An adapter joins a servo motor to the belt housing of a linear slide. Each make of motor will get its own, so runs are short within a total of 5,000 a year.

Datum: the housing's seat face and the motor's axis.

- Housing: opening 41 mm across; four slots for M4 screws on a 40 mm square, 2.4 mm of slide for belt tension. Wall 5.5 mm; M4 x 12 screws with 0.8 mm washers come from the belt's side, and only two are used.
- Motor: 60 mm square, pilot 50 mm, four M5 screws on a 70 mm circle, from the motor's side. Shaft 14 mm, 30 mm long.
- The pulley's teeth end 19.5 mm inside the seat face and must lie on the shaft. Its hub is 28 mm across.
- Belt pull on the shaft 150 N, tension included; motor torque 1.9 N m.
- The adapter must not stand out beyond the motor.

Short runs per motor make a casting tool pointless, so the flange is milled from 6061-T6 plate in two set-ups and anodised.

- It is 8 mm thick. The shaft has to reach through it and 19.5 mm further, which 30 mm allows up to 10.5 mm.
- At 58 mm square it stays inside the motor's outline.
- A 50 mm recess, 3.5 mm deep, centres the motor. The 41 mm opening matches the housing's and lets the hub through.
- Four M5 threads lie on the 70 mm circle and four M4 threads on the 40 mm square, all right through. The M4 x 12 screws reach 5.7 mm into the plate and do not touch the motor.
- All four M4 holes are threaded, so the plate fits whichever way it is turned; two screws, in the upper inner and the lower outer slot, lock it. At 1.5 N m each clamps with about 1.9 kN. With a friction of 0.15 the two hold 570 N against 150 N of belt pull.

CAD program (FreeCAD, mm):

```python
"""Motor flange."""

import math
import FreeCAD as App
import Part
from FreeCAD import Vector

LEAD_IN = 0.3
UNDER_Z = 0.5
MOTOR_W = 60  # the buyer's servo motor, whose underside is level with those of the housings
SEAT_Y = -67
SEAT_Z = UNDER_Z + MOTOR_W / 2
SEAT_D = 41
SEAT_SQUARE = 40
SEAT_SLOTS = [(SEAT_Y + a * SEAT_SQUARE / 2, SEAT_Z + b * SEAT_SQUARE / 2) for a in (-1, 1) for b in (-1, 1)]
FLANGE_W, FLANGE_T, FLANGE_R, PILOT_D, PILOT_DEPTH, MOTOR_PCD = 58, 8, 4, 50, 3.5, 70  # face of a 60 mm servo motor


def bored(d, depth, lead=LEAD_IN):
    """The room of a hole with a chamfered mouth, down from z = 0."""
    shank = Part.makeCylinder(d / 2, depth - lead, Vector(0, 0, -depth))
    mouth = Part.makeCone(d / 2, d / 2 + lead, lead, Vector(0, 0, -lead))
    return shank.fuse(mouth)


FLANGE_SCREWS = [(y - SEAT_Y, z - SEAT_Z) for y, z in SEAT_SLOTS]
MOTOR_SCREWS = [(a * MOTOR_PCD / math.sqrt(8), b * MOTOR_PCD / math.sqrt(8)) for a in (-1, 1) for b in (-1, 1)]

flange = Part.makeBox(FLANGE_W, FLANGE_W, FLANGE_T, Vector(-FLANGE_W / 2, -FLANGE_W / 2, 0))
flange = flange.makeFillet(FLANGE_R, [e for e in flange.Edges if e.BoundBox.ZLength > FLANGE_T / 2])
flange = flange.cut(Part.makeCylinder(SEAT_D / 2, FLANGE_T))
flange = flange.cut(bored(PILOT_D, PILOT_DEPTH).translated(Vector(0, 0, FLANGE_T)))
for d, places in ((4, FLANGE_SCREWS), (5, MOTOR_SCREWS)):
    for u, v in places:
        flange = flange.cut(bored(d, FLANGE_T).translated(Vector(u, v, FLANGE_T)))

result = flange.removeSplitter()
Part.show(result)
```
